Switchgear for a cart is wired on the bench and then lowered into its steel box as one unit, on this part. Inside, the box is 376 × 336 mm; take the centre of its floor as datum. Four M6 screws at (±166, ±55) hold the part on 6 mm spacers. Three standard 35 mm rails, 330 mm long, lie along x at y = -105, 10 and 112, each held by two M4 × 8 screws 300 mm apart through its 1 mm base. Earth connections on the floor at (±60, -154) must stay within reach. Rails and devices weigh about 4 kg and are shaken in travel. Build rate: 20 a year.

The unit has to be handled loaded, so I want a flat plate stiff enough to carry 4 kg by its edges, with threads of its own. 4 mm S235 does both. An M4 × 8 screw goes through 1 mm of rail, fills the 4 mm of thread and stands out 3 mm below, halfway into the 6 mm gap over the box floor.

The panel is 350 × 270 mm. That backs the full length of the rails and leaves 13 mm at each end of the box for wires. That is too tight for fingers, and so is the 6 mm gap underneath: lower the loaded panel on two straps, and draw them out through that gap. In the other direction its edge stops at y = -135, 19 mm short of the earth connections.

The four fixing holes are 6.6 mm. It is laser-cut, tapped and zinc-plated rather than painted, so the rails stay earthed through their screws.

The part in CadQuery (millimetres):

```python
"""Mounting panel. Its underside is on z = 0, which lies 6 mm above the box floor."""

import cadquery as cq

PANEL = (350, 270, 4)
PANEL_HOLES = [(i * 166, j * 55) for i in (-1, 1) for j in (-1, 1)]
DIN_Y = (-105, 10, 112)
DIN_HOLES = 300
CLEAR = {4: 4.5, 5: 5.5, 6: 6.6, 8: 9, 10: 11, 12: 13.5}  # ISO 273 clearance holes
SIDES = (-1, 1)  # the two ends of a rail


def flat(length, width, thickness, *drillings, corner=0):
    """A rectangular plate; each drilling is a diameter and its centres."""
    plate = cq.Workplane("XY").box(length, width, thickness, centered=(True, True, False))
    if corner:
        plate = plate.edges("|Z").fillet(corner)
    for d, points in drillings:
        plate = plate.cut(cq.Workplane("XY").pushPoints(points).circle(d / 2).extrude(thickness))
    return plate


DIN_SCREWS = [(k * DIN_HOLES / 2, y) for y in DIN_Y for k in SIDES]

result = flat(*PANEL, (CLEAR[6], PANEL_HOLES), (4, DIN_SCREWS), corner=5)
```
